This shelf divides an extractor's filter cabinet. A prefilter lies on it, and the main filter's clamps hang below. All air must pass the prefilter.

Datum: the top face, under the prefilter's middle. The walls are 330.5 to each side and 294 behind. Front flanges of the side walls, flush at 297 ahead, leave 604 between them. The back wall, 1.5 thick, has a notch at each end for a tab: from 303.6 to the side outward, and from 0.1 above the top to 2.1 below. The prefilter is 592 × 490 with a 20 mm rim. Four clamp brackets each take two M6 studs, at 277 and 295 to the side, 259 ahead and behind. Together they push up with 500 N. A 6 mm pipe passes 240 to the right, 279 behind. The door presses a foam strip, 10 wide, against the front, centred 12 below the top. Released clamp levers must stop 20 below the top; their grips end 6 behind the front plane.

Nothing may bypass the prefilter, so the shelf spans wall to wall and is seal welded. I fold it from 2 mm DC01 and powder coat it. Rims 20 mm deep turn down on all sides. They stiffen the edges against the clamps' 500 N and give the welds a face.

The window is 520 × 440 mm. It leaves a land of 36 mm at the sides and 25 mm at front and rear, so the prefilter's rim is supported all round.

The front fold lies flush between the wall flanges, and its 20 mm height takes the 10 mm door strip. A 12 mm lip turns back from its lower edge. It overlaps the lever grips by 6 mm and stops them at the right height.

Eight 6 mm holes take pressed-in studs, outside the prefilter's outline. Small tabs at the rear set the shelf's height in the back wall.

The model, in CadQuery:

```python
"""Shelf. The prefilter lies on it and the clamps hang under it; its lip stops the released levers.
The origin is on the top face, 19 ahead of the prefilter's middle; y runs to the rear"""

import cadquery as cq

SHEET, DECK, PLATE = 1.5, 2, 3  # every fold has an inside radius of one thickness
SEAM = 0.2  # between folded edges that are welded
HALF_W = 332
FRONT_Y = -278
BACK_Y = 316
MID_Y = (FRONT_Y + BACK_Y) / 2
JAMB = 30
PIPE_D = 6
DIRTY_TAP = (240, 298)
FILTER_L = 490
RAIL_H = 20
RAIL_LIP = 12
DECK_RIM = 20
SHELF_WINDOW = (520, 440)
WINDOW_R = 10
CLAMP_X = 286
LIFT_PLAY = 1
LUG_STUDS = 18
LUG_STUD_Y = 21
LUG_REACH = FILTER_L / 2 - PLATE - LIFT_PLAY

TONGUE_X = HALF_W - JAMB - SEAM  # a deck's front fold lies between the jambs
DECK_EAR_X = TONGUE_X + DECK
LUG_HOLES = [
    (x + dx, MID_Y + way * (LUG_REACH - PLATE + LUG_STUD_Y))
    for x in (-CLAMP_X, CLAMP_X)
    for way in (-1, 1)
    for dx in (-LUG_STUDS / 2, LUG_STUDS / 2)
]

half = HALF_W - SHEET
back = BACK_Y - 2 * SHEET
bend = 2 * DECK  # outside radius of a fold


def plate(x0, x1, y0, y1):
    """A level piece of the deck, its top at z = 0."""
    return cq.Workplane("XY").box(x1 - x0, y1 - y0, DECK, centered=False).translate((x0, y0, -DECK))


# Its top is z = 0. The door seals on its front fold, which has a lip.
web = plate(bend - half, half - bend, FRONT_Y + bend, back - bend)

front_and_back = (
    cq.Workplane("YZ")
    .moveTo(back, -DECK_RIM)
    .lineTo(back, -bend)
    .tangentArcPoint((back - bend, 0), relative=False)
    .lineTo(FRONT_Y + bend, 0)
    .tangentArcPoint((FRONT_Y, -bend), relative=False)
    .lineTo(FRONT_Y, bend - RAIL_H)
    .tangentArcPoint((FRONT_Y + bend, -RAIL_H), relative=False)
    .lineTo(FRONT_Y + RAIL_LIP, -RAIL_H)
    .lineTo(FRONT_Y + RAIL_LIP, DECK - RAIL_H)
    .lineTo(FRONT_Y + bend, DECK - RAIL_H)
    .tangentArcPoint((FRONT_Y + DECK, bend - RAIL_H), relative=False)
    .lineTo(FRONT_Y + DECK, -bend)
    .tangentArcPoint((FRONT_Y + bend, -DECK), relative=False)
    .lineTo(back - bend, -DECK)
    .tangentArcPoint((back - DECK, -bend), relative=False)
    .lineTo(back - DECK, -DECK_RIM)
    .close()
    .extrude(TONGUE_X, both=True)
)

side = (
    cq.Workplane("XZ", origin=(0, back - SEAM, 0))
    .moveTo(DECK_EAR_X, 0)
    .lineTo(half - bend, 0)
    .tangentArcPoint((half, -bend), relative=False)
    .lineTo(half, -DECK_RIM)
    .lineTo(half - DECK, -DECK_RIM)
    .lineTo(half - DECK, -bend)
    .tangentArcPoint((half - bend, -DECK), relative=False)
    .lineTo(DECK_EAR_X, -DECK)
    .close()
    .extrude(back - SEAM - (FRONT_Y + bend + SEAM))
)

# ears that close it up to the jambs, and tabs that set its height in the back
side = side.union(plate(DECK_EAR_X, half - bend, FRONT_Y + SHEET, BACK_Y - SHEET - SEAM))

window = (
    cq.Workplane("XY", origin=(0, MID_Y, 0))
    .box(*SHELF_WINDOW, 4 * DECK)
    .edges("|Z")
    .fillet(WINDOW_R)
)

result = (
    web.union(front_and_back)
    .union(side)
    .union(side.mirror("YZ"))
    .cut(window)
    .copyWorkplane(cq.Workplane("XY"))
    .pushPoints([DIRTY_TAP])
    .hole(PIPE_D + SEAM, 2 * DECK)
    .copyWorkplane(cq.Workplane("XY"))
    .pushPoints(LUG_HOLES)
    .hole(6, 2 * DECK)
)
```
